- Upper half of a camera collar round a robot's mast.
- Datum: the mast's axis and the rim of the bowl below.
- Bowl: an octagon, 204 mm fore and aft by 224 across, corners cut 41 × 50. A 3 mm foam strip on its rim must be squeezed to 2.2.
- Lamp lenses: on each slanted face one rises 24 mm above the rim, 60 mm wide at its foot and 55 at its top, with the same foam round it.
- Support: a plate at 65 mm, with four M5 points on 96 × 64 mm and 8 mm spacer sleeves.
- Mast: an 80 mm square tube slides through; a wiper goes on top.
- Above: the camera head stops at 75 mm; wiper and screws need 6.
- Cameras: four, level, 33 mm up, each behind a 15.9 mm window. A 9.9 mm microphone faces forward, 28 mm to the right.
- Sun, rain and jets; 2,400 a year.

Sun and rain point to ASA, and an eight-sided hood with a thin wall to injection moulding. The wall is 3 mm throughout, and the sides taper by about 1° so that the cap leaves its core.

The top rests on the plate, which puts the lower edge 2.2 mm above the rim. The foam's squeeze therefore depends on the parts' heights, not on how hard the screws are turned. Openings for the lenses keep the same 2.2 mm and run out at the lower edge, so the mould needs no slides for them.

Four 16 mm windows and a 10 mm microphone hole lie across the mould's pull. Drilling them in a jig saves side cores. Holes of 8.5 mm let the sleeves take the screws' force instead of the plastic.

The square opening leaves 1.5 mm round the tube for the wiper to bridge. The shoulder slopes to shed rain, and the top, at 68 mm, leaves 7 below the head.

CAD program (build123d, mm):

```python
"""Collar cap. The origin is on the floor, on the mast's axis; the bowl's rim is at z = 697, and the robot's front is toward -x."""

from math import hypot
from build123d import *

WALL = 3
COLLAR_HALF, COLLAR_CUT, COLLAR_CREASE_Z, COLLAR_EAVE_Z, COLLAR_TOP = (102, 112), (41, 50), 697, 755, 765
LENS_TOP, LENS_EAR = 721, (30, 27.5)  # an ear's half width at its foot and its top
COLLAR_GAP = 2.2
CAP_LOW = COLLAR_CREASE_Z + COLLAR_GAP
CAMERA_Z = 730
WINDOW_D = 16
MICROPHONE_Y = 28
LIFT_SIDE = 80
GUIDE_PORTS = (96, 64)
SLEEVE_HOLE = 8.5
ON_BASE = (Align.CENTER, Align.CENTER, Align.MIN)
Z = Vector(0, 0, 1)
BOTH = (-1, 1)


def square(a, b=None):
    """The four corners of an a x b pattern."""
    return [(i * a / 2, k * (b or a) / 2) for i in BOTH for k in BOTH]


def mirrored(half):
    """An outline from its half on the plus side of the first coordinate."""
    return [*half, *[(-p[0], *p[1:]) for p in reversed(half) if p[0]]]


def level(z):
    return Plane.XY.offset(z)


def outline(points, plane=Plane.XY):
    """A polygon; a third number rounds that corner."""
    turn = sum(a[0] * b[1] - a[1] * b[0] for a, b in zip(points, [*points[1:], points[0]]))
    with BuildSketch(plane) as sketch:
        Polygon(*[p[:2] for p in (points if turn > 0 else points[::-1])], align=None)
        for p in points:
            if len(p) > 2 and p[2]:
                fillet(sketch.vertices().sort_by_distance((p[0], p[1], 0))[0], p[2])
    return sketch.sketch


def pad(w, h, r=0, plane=Plane.XY, at=(0, 0)):
    return outline([(at[0] + i * w / 2, at[1] + k * h / 2, r) for i, k in ((-1, -1), (1, -1), (1, 1), (-1, 1))], plane)


def rod(d, z0, z1, at=((0, 0),), plane=Plane.XY, mode=Mode.ADD):
    with Locations(*[plane.location * Pos(u, v, min(z0, z1)) for u, v in at]):
        Cylinder(d / 2, abs(z1 - z0), align=ON_BASE, mode=mode)


def bore(d, z0, z1, at=((0, 0),), plane=Plane.XY):
    rod(d, z0, z1, at, plane, Mode.SUBTRACT)


def octagon(z, half_x, half_y, cut_x, cut_y, inset=0):
    """A rectangle with cut corners, drawn in by inset."""
    slant = hypot(cut_x, cut_y)
    shrink = 1 - inset * (cut_x + cut_y - slant) / (cut_x * cut_y)
    a, b, u, v = half_x - inset, half_y - inset, cut_x * shrink, cut_y * shrink
    return outline(mirrored([(a - u, -b), (a, v - b), (a, b - v), (a - u, b)]), level(z))


def collar_body(rows, wall):
    """The collar's octagon through rows of height and inset."""
    with BuildPart() as form:
        loft([octagon(z, *COLLAR_HALF, *COLLAR_CUT, inset) for z, inset in rows], ruled=True)
        if wall:
            fillet(form.edges(), wall / 2)
    return form.part


def cap_form(wall):
    return collar_body([(COLLAR_CREASE_Z - wall, wall), (COLLAR_EAVE_Z - wall / 2, wall + 1), (COLLAR_TOP - wall, 15 + wall / 3)], wall)


def lens_ears(side, grow):
    """The lens rises on the two slanted faces of its side."""
    lean = (LENS_EAR[0] - LENS_EAR[1]) / (LENS_TOP - COLLAR_CREASE_Z)
    half = [(LENS_EAR[0] + grow, COLLAR_CREASE_Z), (LENS_EAR[1] + grow * (1 - lean), LENS_TOP + grow, 4 + grow)]
    with BuildPart() as ears:
        for end in BOTH:
            middle = (end * (COLLAR_HALF[0] - COLLAR_CUT[0] / 2), side * (COLLAR_HALF[1] - COLLAR_CUT[1] / 2), 0)
            out = Vector(end * COLLAR_CUT[1], side * COLLAR_CUT[0], 0)
            extrude(outline(mirrored(half), Plane(middle, x_dir=Z.cross(out), z_dir=out)), 6, both=True)
    return ears.part


def collar_cap_moulding():
    with BuildPart() as cap:
        add(cap_form(0))
        add(cap_form(WALL), mode=Mode.SUBTRACT)
        split(bisect_by=level(CAP_LOW))
        for side in BOTH:
            add(lens_ears(side, COLLAR_GAP), mode=Mode.SUBTRACT)
        loft([pad(LIFT_SIDE + more, LIFT_SIDE + more, 5, level(COLLAR_TOP - down)) for down, more in ((WALL, 3.2), (0, 3))], mode=Mode.SUBTRACT)
    return cap.part


with BuildPart() as cap:
    add(collar_cap_moulding())
    bore(SLEEVE_HOLE, COLLAR_TOP - WALL, COLLAR_TOP, square(*GUIDE_PORTS))
    for plane in (Plane.YZ, Plane.XZ):
        bore(WINDOW_D, -120, 120, [(0, CAMERA_Z)], plane)
    bore(10, -120, 0, [(MICROPHONE_Y, CAMERA_Z)], Plane.YZ)

result = cap.part
```
